Four heater stations stand in a row, and their cables need an insulating channel along the floor beneath them. The fullest channel holds four sheathed 220 V cables of 6.5 mm diameter, one of which rises at each station; they are laid in after the channel is fixed. Measured from its middle, it is held by one M4 screw 286 mm to each side. The end posts' faces are 554.5 mm from the middle each way, and cables must pass round both ends. A circuit board's edge lies 34.5 mm to one side of the centreline. Air around it may reach 50 °C. We use 80 a year.

Cables that are laid in later and rise at different places want a channel open along its whole top. I use a PVC profile, which insulates and stands 50 °C, sawn to length and drilled.

The section is 30 × 25 mm with 1.5 mm walls, or 27 × 22 mm inside. Four 6.5 mm cables take 4 × 33 = 133 mm² of 594, under a quarter, so they go in easily and can shed their heat. The 15 mm half-width leaves 19.5 mm to the circuit board.

Along the top, lips reach 1.5 mm in from each wall and leave a 24 mm opening. They stiffen the edges and catch a cable that lies against a wall, but the opening is wider than three cables and holds none in the middle. The cables lie in the channel by their own weight, and any of them can leave upward without a cut-out.

At 1,040 mm long, it stops 34.5 mm short of each end post, which is room for the cables to turn. Two 4.5 mm holes, 286 mm either side of the middle, take the screws.

The part in CadQuery (millimetres):

```python
"""Cable duct. It runs along z, with its middle at z = 0; its underside lies on y = 0 and its open top faces +y."""

import cadquery as cq

PITCH = 286  # from station to station
DUCT_W, DUCT_H, DUCT_T, DUCT_LIP, DUCT_L = 30, 25, 1.5, 3, 1040

duct = (
    cq.Workplane("XY", origin=(0, DUCT_H / 2, 0))
    .rect(DUCT_W, DUCT_H)
    .rect(DUCT_W - 2 * DUCT_T, DUCT_H - 2 * DUCT_T)
    .extrude(DUCT_L / 2, both=True)
)
opening = cq.Workplane("XY", origin=(0, DUCT_H, 0)).box(DUCT_W - 2 * DUCT_LIP, DUCT_H, DUCT_L)
holes = (
    cq.Workplane("XZ")
    .pushPoints([(0, side * PITCH) for side in (-1, 1)])
    .circle(4.5 / 2)
    .extrude(-3)
)

result = duct.cut(opening).cut(holes)
```
